Behind the pressure hull of an underwater glider sit an oil bladder, a rudder drive and a drop weight. This part covers them with a smooth tail. Stations run aft from the hull's end.

- Hull: 220 mm diameter, with a locating shoulder of 213.6 mm that runs 15 mm aft.
- Tail: a 30 mm nut presses on it at 370. The antenna's mast is 22.2 mm across up to 366, and from there an 18 mm thread for the nut.
- It goes on from aft, once all inside it but the weight is fitted, past a fin 14 mm thick on the top centre line. The rudder's shaft stands at 160.
- An 84 mm weight must drop straight down at 67.
- A key must reach a switch on the hull's end, 70 mm to port and 49 below the axis.
- Inside, the rudder's housing reaches 83 mm from the axis at 180.
- It floods, and no air may stay in it at any pitch.
- Down to 1,200 m; near neutral weight in water.
- Tooling must be cheap at 40 a year.

Since it floods, it carries no pressure and can be a thin skin. HDPE is close to the density of water, so it hardly disturbs trim, and it doesn't corrode.

The shape is one arc from 220 to 30 mm over 370 mm, closed all round, with a 3.5 mm wall. Rotational moulding makes such a hollow in a simple mould. The part is moulded shut and slightly long, then milled: a 214 mm seat 16 mm deep for the hull's shoulder, and a 22.7 mm hole for the mast. The seat leaves about 3 mm of wall. The end wall starts at 366.5, so the hole lies round the mast's thread, with 2.35 mm to spare all round. The mast therefore doesn't centre the tip, which must be held central while the nut is tightened.

A 16 mm slot along the top is open at the front and runs to 168, so the tail slides on past the fin and the rudder's shaft. Below, an 89 mm opening lets the weight fall, and three 10 mm holes drain the rest. Three 8 mm vents follow the top, the last only 10 mm from the tip, where air would gather nose down. A 12 mm hole lines up with the switch.

CAD program (FreeCAD, mm):

```python
"""Fairing. Z runs aft from the hull's end, Y up and X to starboard.

STERN_SEAM, FAIRING_END[0] and the names in _X are stations from the glider's nose, 1,615 mm ahead of the hull's end.
STARBOARD, PORT, UP and DOWN name the glider's axes, not the part's.
"""

from math import sqrt
import FreeCAD as App
import Part
from FreeCAD import Vector

HULL_R = 110
STERN_SEAM = 1613
FLANGE = 4
SWITCH_AT = (-70, -49)
STOCK_X = 1775
WEIGHT_X = 1682
WEIGHT_D = 84
GUIDE_BORE = WEIGHT_D + 1
FAIRING_X, FAIRING_END, FAIRING_WALL, FIN_SLOT = STERN_SEAM + FLANGE / 2, (1985, 15), 3.5, 16
FAIRING_SEAT_R, FAIRING_SEAT_L, FAIRING_HOLE = 107, 16, 22.7
FAIRING_OPENINGS = [(GUIDE_BORE + 4, WEIGHT_X - FAIRING_X), (10, 200), (10, 260), (10, 320)]  # for the weight, and drains
VENT_D, VENTS_AT = 8, (235, 300, 360)  # on top, up to the tip, so that no air stays in it at any pitch
KEY_HOLE = 12  # in line with the power switch
STARBOARD = Vector(0, 1, 0)
PORT = Vector(0, -1, 0)
UP = Vector(0, 0, 1)
DOWN = Vector(0, 0, -1)
PY = STARBOARD
NY = PORT
PZ = UP
NZ = DOWN


def bore(shape, spots, out, d, depth):
    """Flat-bottomed or through holes in a face that looks along out."""
    for spot in spots:
        shape = shape.cut(Part.makeCylinder(d / 2, depth, Vector(*spot), out * -1))
    return shape


FAIRING_L = FAIRING_END[0] - FAIRING_X
FAIRING_ARC = (FAIRING_L**2 + (HULL_R - FAIRING_END[1]) ** 2) / (2 * (HULL_R - FAIRING_END[1]))


def fairing_body(inset, start=0):
    """The tail's ogive, less a wall."""
    points = [
        Vector(sqrt((FAIRING_ARC - inset) ** 2 - z**2) - FAIRING_ARC + HULL_R, 0, z)
        for z in (start, FAIRING_L / 2, FAIRING_L - inset)
    ]
    arc = Part.Arc(*points).toShape()
    lines = Part.makePolygon([points[-1], Vector(0, 0, FAIRING_L - inset), Vector(0, 0, start), points[0]])
    profile = Part.Face(Part.Wire([arc, *lines.Edges]))
    return profile.revolve(Vector(0, 0, 0), Vector(0, 0, 1), 360)


def fin_slot():
    half, end = FIN_SLOT / 2, STOCK_X - FAIRING_X
    lines = Part.makePolygon([Vector(half, 0, end), Vector(half, 0, -half), Vector(-half, 0, -half), Vector(-half, 0, end)])
    arc = Part.Arc(Vector(-half, 0, end), Vector(0, 0, end + half), Vector(half, 0, end)).toShape()
    return Part.Face(Part.Wire([*lines.Edges, arc])).extrude(Vector(0, HULL_R + 1, 0))


skin, room = fairing_body(0), fairing_body(FAIRING_WALL)
fairing = skin.cut(room)
fairing = bore(fairing, [(0, 0, 0)], NZ, 2 * FAIRING_SEAT_R, FAIRING_SEAT_L)
fairing = bore(fairing, [(0, 0, FAIRING_L)], PZ, FAIRING_HOLE, 12)
fairing = fairing.cut(fin_slot())  # open forward, so that it slides on past the fin
for d, z in FAIRING_OPENINGS:
    fairing = bore(fairing, [(0, -HULL_R, z)], NY, d, HULL_R)
fairing = bore(fairing, [(0, HULL_R, z) for z in VENTS_AT], PY, VENT_D, HULL_R)
fairing = bore(fairing, [(*SWITCH_AT, FAIRING_L)], PZ, KEY_HOLE, FAIRING_L - 100)

result = fairing.removeSplitter()
Part.show(result)
```
